Between the motor and the head of a three-plunger washer pump, a housing guides the plungers and holds their oil; measured down from the motor's face, the head's face is at 81 mm. The motor has a 73.9 mm register and four M6 holes on a 52 mm radius, the head's four M8 bolts come up between them on a 47 mm radius with 6.4 kN each, and the tilted plate sweeps a 32 mm radius. The 12 mm plungers stand on a 20 mm radius, 120 degrees apart, and their upper ends, 34.5 mm down and moving 4 mm each way, are pushed sideways with up to 340 N; each needs a spring seat at 70 mm (spring 22 mm outside, 18 mm inside) and, from below, room for a 12 x 20 x 4 mm oil seal and 2 mm of a 24 mm spacer, and 60,000 housings are needed a year.

The shape is a deep cup with three guides in its floor. At 60,000 a year I die cast it in aluminium A380 and machine only what must fit: the two end faces, the flange's rim, the 74 mm register, the guides, the seal seats and the bolt holes.

The walls are about 3.5 mm over most of the height and taper for the die. The chamber is 67 mm across at the floor and opens upward, so the plate turns clear. Each guide stands up from the floor as a tube and is reamed to 12 mm. It bears over about 18 mm, because the side load acts well above it and a short guide would let the plunger tilt. The step round its root, at 70 mm, is the spring seat.

Outside, four webbed pillars carry the head's bolts up to the flange, so the thin wall doesn't take their pull alone. Their M8 threads are 21.5 mm deep, because aluminium is softer than the bolts. The pillars are cored from above to avoid thick metal. The flange is 6 mm thick and 120 mm across.

CAD program (FreeCAD, mm):

```python
"""Oil housing. z runs up the pump's axis: the head's face is at z = 173 and the motor's face, from which the brief measures down, at z = 254."""

from math import radians, tan
import FreeCAD as App
import Part
from FreeCAD import Vector

PLUNGER_D = 12
PLUNGER_R = 20
PLUNGERS = (90, 210, 330)
CASE_Z = 173
SEAT_Z = 184
GUIDE_TOP = 197
MOTOR_Z = 254
BOLT_R = 47
BOLTS = (45, 135, 225, 315)
FLANGE_R = 52
FLANGE_BOLTS = (0, 90, 180, 270)
FLANGE = 6
SEAL_D = 20
SPACER_D = 24
SPIGOT_D = 74
MOTOR_D = 120


def lathed(points):
    """An outside profile of (diameter, z), revolved into a full solid."""
    outline = [(0, points[0][1]), *[(d / 2, z) for d, z in points], (0, points[-1][1])]
    # drawn on the -x side, so that a boss has its seam under its rib
    wire = Part.makePolygon([Vector(-r, 0, z) for r, z in outline + outline[:1]])
    return Part.Face(wire).revolve(Vector(0, 0, 0), Vector(0, 0, 1), 360)


def spun(solid, r, angles):
    """Copies of a solid, turned about the housing's axis at radius r."""
    shape = solid.translated(Vector(r, 0, 0))
    return [shape.rotated(Vector(0, 0, 0), Vector(0, 0, 1), angle) for angle in angles]


def case_room():
    """The oil chamber, round the three guides."""
    guide = lathed([(30, CASE_Z), (29, SEAT_Z - 3), (24, SEAT_Z), (17.4, SEAT_Z), (16.4, GUIDE_TOP)])
    room = lathed([(67, CASE_Z + 4), (70, CASE_Z + 5.5), (SPIGOT_D - 0.8, MOTOR_Z + 1)])
    return room.cut(spun(guide, PLUNGER_R, PLUNGERS))


def case_casting():
    """The oil housing as cast."""
    body = lathed([(77, CASE_Z), (80, MOTOR_Z - FLANGE - 2), (84, MOTOR_Z - FLANGE), (MOTOR_D, MOTOR_Z - FLANGE), (MOTOR_D, MOTOR_Z)])
    # turn the body's seam under a rib
    body = body.rotated(Vector(0, 0, 0), Vector(0, 0, 1), BOLTS[0])

    # bolt bosses and their ribs, widening upwards by 0.7 degrees
    height = MOTOR_Z - 1 - CASE_Z
    spread = 2 * height * tan(radians(0.7))
    boss = lathed([(15, CASE_Z), (15 + spread, CASE_Z + height)])
    sections = []
    for z, growth in ((CASE_Z, 0), (CASE_Z + height, spread)):
        x = (BOLT_R - 37 + growth) / 2
        y = (8 + growth) / 2
        sections.append(Part.makePolygon([
            Vector(-x, -y, z),
            Vector(x, -y, z),
            Vector(x, y, z),
            Vector(-x, y, z),
            Vector(-x, -y, z),
        ]))
    rib = Part.makeLoft(sections, True, True)

    # core that hollows a pillar from the motor side, above its bolt's thread
    core = lathed([(11 - 2 * 56 * tan(radians(1.6)), MOTOR_Z + 1 - 56), (11, MOTOR_Z + 1)])

    casting = body.fuse(spun(boss, BOLT_R, BOLTS) + spun(rib, (37 + BOLT_R) / 2, BOLTS))
    return casting.removeSplitter().cut(case_room()).cut(spun(core, BOLT_R, BOLTS))


# spacer recess, seal seat with its lead, and plunger guide
plunger_bore = lathed([
    (SPACER_D, CASE_Z),
    (SPACER_D, CASE_Z + 2),
    (SEAL_D + 2 * 0.8 * tan(radians(30)), CASE_Z + 2),
    (SEAL_D, CASE_Z + 2.8),
    (SEAL_D, CASE_Z + 6),
    (PLUNGER_D, CASE_Z + 6),
    (PLUNGER_D, GUIDE_TOP + 1.5),
])

# M8 thread, 21.5 deep, with its tapping drill 24 deep
tap_d = 8 - 1.25
bolt_hole = Part.makeCylinder(4, 21.5, Vector(0, 0, CASE_Z)).multiFuse([
    Part.makeCylinder(tap_d / 2, 24 - 21.5, Vector(0, 0, CASE_Z + 21.5)),
    Part.makeCone(tap_d / 2, 0, 0.3 * tap_d, Vector(0, 0, CASE_Z + 24)),
])

# motor spigot with its lead
spigot = lathed([
    (SPIGOT_D, MOTOR_Z - 8),
    (SPIGOT_D, MOTOR_Z - 1.5),
    (SPIGOT_D + 2 * 1.5 * tan(radians(30)), MOTOR_Z),
])

flange_hole = Part.makeCylinder(6.6 / 2, FLANGE + 1, Vector(0, 0, MOTOR_Z - FLANGE - 1))

result = (
    case_casting()
    .cut(spigot)
    .cut(spun(plunger_bore, PLUNGER_R, PLUNGERS))
    .cut(spun(bolt_hole, BOLT_R, BOLTS))
    .cut(spun(flange_hole, FLANGE_R, FLANGE_BOLTS))
)
Part.show(result)
```
